The array of a solar tracker bolts down through this part onto a turning gear ring. Heights are from the ring's top face.

- Array frame: flat, at height 25.5, with 16 M16 bolts on 270 mm into the ring.
- Ring: neck 293 mm across and 6 mm high below height 0, for centring, with an O-ring of 293 × 2 mm round it. The shoulder below is 307.6 mm across.
- Before the array is fitted, two M8 × 30 screws hold the part, on 270 mm at 11.25 and 191.25 degrees from a bolt. Heads stay below the array face.
- A grease nipple stands 10.5 mm high on that circle at 33.75 degrees and must stay reachable.
- Inner seal: its foot, 234 mm across, is clamped from above.
- Outer seal: two fixed lips touch at heights 19 and 23.6, reaching in to 156.3 mm radius.
- Housing: 311 mm bore up to height 13.5, then 330 mm.
- Storm: 38.7 kN m of torque, 33.9 kN m of tilt, 338 kN down, 135 kN sideways.
- 5,000 a year.

Sixteen bolts pass the torque on at 38.7/0.135/16 = 18 kN each, and the side load adds 135/16 = 8.4 kN. Should the joint slip, 26.4 kN on a hole's wall of 16 × 25.5 mm is 65 N/mm², so a plain C45 ring is enough. It is forged with stock all over, turned, drilled and painted, except on the two clamped faces and inside the skirt, where paint would take up the play.

The inside is 222 mm across, which covers the inner seal's foot. Outside, the upper 10 mm is a 314 mm track that presses the lips back by 0.7 mm. Below it the plate steps in to 308 mm, to turn inside the housing's bore.

A skirt reaches 5.8 mm down over the neck. Its first 3.5 mm centres with 0.1 mm of play, and the rest squeezes the O-ring by a fifth. That keeps rain in the bolt holes away from the teeth. A small lead-in lets the skirt slide over the cord.

The M8 heads are sunk 10 mm. The nipple stands in an 18 mm hole like those of the bolts. Its tip is 15 mm below the array face, and a grease gun's coupler, about 15 mm across, has to come from straight above. A frame with only the sixteen bolt holes would cover the nipple, so the frame's designer is asked for one more 18 mm hole, on the 270 mm circle at 33.75 degrees, with room above it for the gun. Without it the nipple can't be reached. The hole lies 26.5 mm from the bolts on either side, so its edge clears their 30 mm washers by 2.5 mm.

The model, in FreeCAD:

```python
"""Top plate."""

import FreeCAD as App
import Part
from FreeCAD import Vector

CLEAR = {6: 6.6, 8: 9, 10: 11, 14: 15, 16: 18}
EDGE, HOLE_BREAK = 1, 0.3  # chamfers of turned edges and of the holes in the output face
HEIGHT = 104.5
BOLT = 16
BOLTS = 16
OUTPUT_PCD = 270
BOLT_STEP = 360 / BOLTS
AXIS_Z = 51  # the gear ring's ball plane; this and HEIGHT count from the housing's foot
RACE_D = 222
WHEEL_HIGH = 28
PILOT_PLAY = 0.1
NECK_R = 146.5
NECK_H = 6
KEEPER = 8
KEEPER_SINK = (14.5, 10)
PLATE_R, PLATE_T = 157, HEIGHT - AXIS_Z - WHEEL_HIGH
SKIRT_R, SKIRT_H, PILOT_H, TRACK_H = 154, NECK_H - 0.2, 3.5, 10  # under the seal's track the plate steps in and reaches over the wheel's neck
POCKET_ANGLE = 1.5 * BOLT_STEP
PLATE_RING = (round(2 * NECK_R), 2)
OUTPUT_HOLES = [i * BOLT_STEP for i in range(BOLTS)]  # angles on the pitch circle
PLATE_SCREWS = [BOLT_STEP / 2, BOLT_STEP / 2 + 180]
ORIGIN, Z = Vector(0, 0, 0), Vector(0, 0, 1)


def half_section(*points):
    """The face that is revolved about z, through (radius, z)."""
    corners = [Vector(r, 0, z) for r, z in points]
    return Part.Face(Part.makePolygon(corners + corners[:1]))


def on_pitch_circle(tool, angle):
    """The tool, moved from the z axis to its place on the pitch circle."""
    return tool.translated(Vector(OUTPUT_PCD / 2, 0, 0)).rotated(ORIGIN, Z, angle)


PLATE_OUTSIDE = [(SKIRT_R, -SKIRT_H), (SKIRT_R, PLATE_T - TRACK_H), (PLATE_R, PLATE_T - TRACK_H), (PLATE_R, PLATE_T - EDGE / 2), (PLATE_R - EDGE / 2, PLATE_T)]
PLATE_INSIDE = [(RACE_D / 2, 0), (RACE_D / 2, PLATE_T - EDGE / 2), (RACE_D / 2 + EDGE / 2, PLATE_T)]
PLATE_RECESS = [(NECK_R + r, z) for r, z in (  # it centres on the neck and slides over the O-ring that keeps rain in the bolt holes from the teeth
    (PILOT_PLAY / 2, 0), (PILOT_PLAY / 2, -PILOT_H), (0.8 * PLATE_RING[1], -PILOT_H), (0.8 * PLATE_RING[1], EDGE / 2 - SKIRT_H), (PLATE_RING[1], -SKIRT_H))]

plate = half_section(*PLATE_OUTSIDE, *PLATE_INSIDE[::-1], *PLATE_RECESS).revolve(ORIGIN, Z, 360)

bolt_r = CLEAR[BOLT] / 2
bolt_hole = half_section(
    (0, -SKIRT_H), (bolt_r, -SKIRT_H), (bolt_r, PLATE_T - HOLE_BREAK),
    (bolt_r + HOLE_BREAK, PLATE_T), (0, PLATE_T)).revolve(ORIGIN, Z, 360)

keeper_r, sink_r, sink_z = CLEAR[KEEPER] / 2, KEEPER_SINK[0] / 2, PLATE_T - KEEPER_SINK[1]
keeper_hole = half_section(
    (0, -SKIRT_H), (keeper_r, -SKIRT_H), (keeper_r, sink_z), (sink_r, sink_z),
    (sink_r, PLATE_T - HOLE_BREAK), (sink_r + HOLE_BREAK, PLATE_T), (0, PLATE_T)).revolve(ORIGIN, Z, 360)

holes = [on_pitch_circle(bolt_hole, angle) for angle in OUTPUT_HOLES + [POCKET_ANGLE]]
holes += [on_pitch_circle(keeper_hole, angle) for angle in PLATE_SCREWS]

result = plate.cut(holes).removeSplitter()
Part.show(result)
```
